Cables climb three legs of a yard crane, from about 3.9 m to 20.5 m above the ground, and need a duct on the leg's flat wall. Six lie side by side at 39 mm pitch, the outer two 32 mm thick and the thickest 46 mm, with their centres 30 mm off the wall. A 16 mm lighting cable lies over them, its centre 56 mm off the wall. They are long and heavy and are laid in after the leg stands. The duct's middle is 170 mm from the wall's nearest edge. Rain and salt air reach it. Our saw takes 6 m, and 900 lengths are needed a year.

Cables of 46 mm can be winched up through 17 m of closed pipe, but they are slow to draw in and hard to replace one by one, so the duct is an open channel with its back on the leg, and the cables are laid in from outside.

The six take 5 × 39 + 32 = 227 mm. A channel 240 wide with 4 mm walls is 232 inside. The lighting cable reaches 56 + 8 = 64 mm from the wall, so flanges of 70 mm still cover it. Half the width is 120 mm, well inside the 170 available.

It is sawn from S355 channel, its strap slots are milled, and it is welded to the leg. Three lengths of 5,550 mm fit the saw and, with 10 mm gaps between them, cover 16,670 mm.

A plain channel doesn't hold the cables: they can fall out of the open front, and some 17 m of each hangs from its upper bend. So each length has six pairs of slots, 25 × 5 mm, long side along the duct, facing each other in the two flanges, for 20 mm plastic-coated stainless steel straps. A strap runs over the cables, out through both slots and back across the flanges' edges to its buckle. The slots are 40 mm from the wall, a little behind the outer cables' front at 30 + 16 = 46 mm, so that the strap draws the cables in.

The pairs are 880 mm apart, and 575 + 10 + 575 = 1,160 mm where two lengths meet. On one leg a cover laps the lowest 515 mm of the duct. The end slots start 2,775 − 2,200 − 12.5 = 562.5 mm from the duct's end and stay clear of it; at 900 mm apart they would run 2.5 mm under it.

The straps keep the cables in, but don't carry them. A 46 mm cable weighs about 6 kg a metre, so 17 m weigh some 100 kg, or 1 kN. Each cable therefore gets a stainless steel support grip at the duct's head, of the kind that is laced on from the side. Grips on neighbouring cables are staggered in height, since a 46 mm cable touches the 32 mm one beside it. The leg's designer is asked for a bar to hang them from: 25 mm round, across the duct's width, its middle 30 mm off the wall and 115 mm above the duct's head, where the cables bend away from the wall. It has to carry seven cables at no more than 1 kN each, 7 kN.

The model, in FreeCAD:

```python
"""Cable duct. Leads the cables up a leg."""

import FreeCAD as App
import Part
from FreeCAD import Vector

DUCT_W = 240
DUCT_H = 70
DUCT_T = 4
DUCT_L = 5550
STRAP_SLOT = (25, 5)  # for straps 20 wide
STRAP_Y = 40  # from the wall
STRAP_PITCH = 880  # keeps the end slots clear of the cover at the duct's foot
STRAP_COUNT = 6


def channel(w, h, wall, length):
    """A channel with its back on y = 0."""
    outer = Part.makeBox(w, h, length, Vector(-w / 2, 0, -length / 2))
    inner = Part.makeBox(w - 2 * wall, h, length + 2, Vector(wall - w / 2, wall, -length / 2 - 1))
    return outer.cut(inner)


def strap_slot(y, z):
    """A slot along z, right across the duct."""
    length, width = STRAP_SLOT
    r = width / 2
    s = length / 2 - r
    x = -DUCT_W
    a = Vector(x, y - r, z - s)
    b = Vector(x, y - r, z + s)
    c = Vector(x, y + r, z + s)
    d = Vector(x, y + r, z - s)
    wire = Part.Wire([
        Part.LineSegment(a, b).toShape(),
        Part.Arc(b, Vector(x, y, z + s + r), c).toShape(),
        Part.LineSegment(c, d).toShape(),
        Part.Arc(d, Vector(x, y, z - s - r), a).toShape(),
    ])
    return Part.Face(wire).extrude(Vector(2 * DUCT_W, 0, 0))


piece = channel(DUCT_W, DUCT_H, DUCT_T, DUCT_L)
# Slots through both flanges, for the straps that hold the cables in
piece = piece.cut([strap_slot(STRAP_Y, STRAP_PITCH * (k - (STRAP_COUNT - 1) / 2)) for k in range(STRAP_COUNT)])

result = piece
Part.show(result)
```
